Behind a robot's base is a steel connector box with a window of 116 x 80 mm in its panel, shut by a flat steel hatch, 140 x 100 and 3 thick, which carries a circuit board and battery on its inside. Four M4 screws, 128 x 88 mm apart about the window's centre, draw the hatch down, and the joint between the two painted sheets must keep out dust and splashes to IP54 in an oily shop. The hatch is opened now and then to change the battery and should seal again; the yearly number is 200.

Oil mist rules out natural rubber, so the seal is NBR. Two painted sheets are never quite flat, and the screws stand 128 mm apart on the long side, so I want some depth to squeeze: 2 mm sheet, drawn down to 1.6, a fifth of its thickness. That is light enough for it to recover when the hatch is opened.

The sheet is closed-cell sponge, because solid rubber would not seal to IP54: a fifth of squeeze takes at least 0.9 N/mm², or 9 N on each mm of the long sides, which would bow the 3 mm hatch by 1.3 mm between its screws, against 0.4 of squeeze, so the gasket would lie loose at mid-side. The sponge asks about 0.06 N/mm² and bows the hatch by less than 0.1, which leaves at least 0.3 of squeeze there. It is too soft to stop the screws, so a steel ring round each, 4.3 x 8 and 1.6 high, stops the hatch at 1.6. I ask the hatch's designer to list the four rings with its screws.

The frame fills the whole overlap, 12 mm wide at the sides and 10 mm at top and bottom. The rings sit in 8 mm holes at the corners and, with the screws through them, also locate it, so it needs no glue and no groove. Each hole leaves 2 mm of sponge to the outer edges, and 4.8 toward the window to seal. A knife plotter cuts outline, window and holes from sheet in one go, without a punching die; a laser would do for solid rubber, but NBR sponge often holds PVC, which gives off hydrogen chloride under it.

CAD program (CadQuery, mm):

```python
"""Hatch gasket."""

import cadquery as cq


def corners(x, y):
    return [(x, y), (-x, y), (-x, -y), (x, -y)]


GASKET = 2  # closed-cell NBR sponge, drawn down to 1.6
HATCH = (140, 100)
HATCH_WINDOW = (116, 80)
HATCH_SCREWS = corners(64, 44)
HATCH_RING = 8  # across the steel ring round each screw, 1.6 high, that stops the hatch

window = (
    cq.Workplane("XY")
    .box(*HATCH_WINDOW, GASKET, centered=(True, True, False))
    .edges("|Z")
    .fillet(4)
)

rings = cq.Workplane("XY").pushPoints(HATCH_SCREWS).circle(HATCH_RING / 2).extrude(GASKET)

result = (
    cq.Workplane("XY")
    .box(*HATCH, GASKET, centered=(True, True, False))
    .edges("|Z")
    .fillet(5)
    .cut(window)
    .cut(rings)
)
```
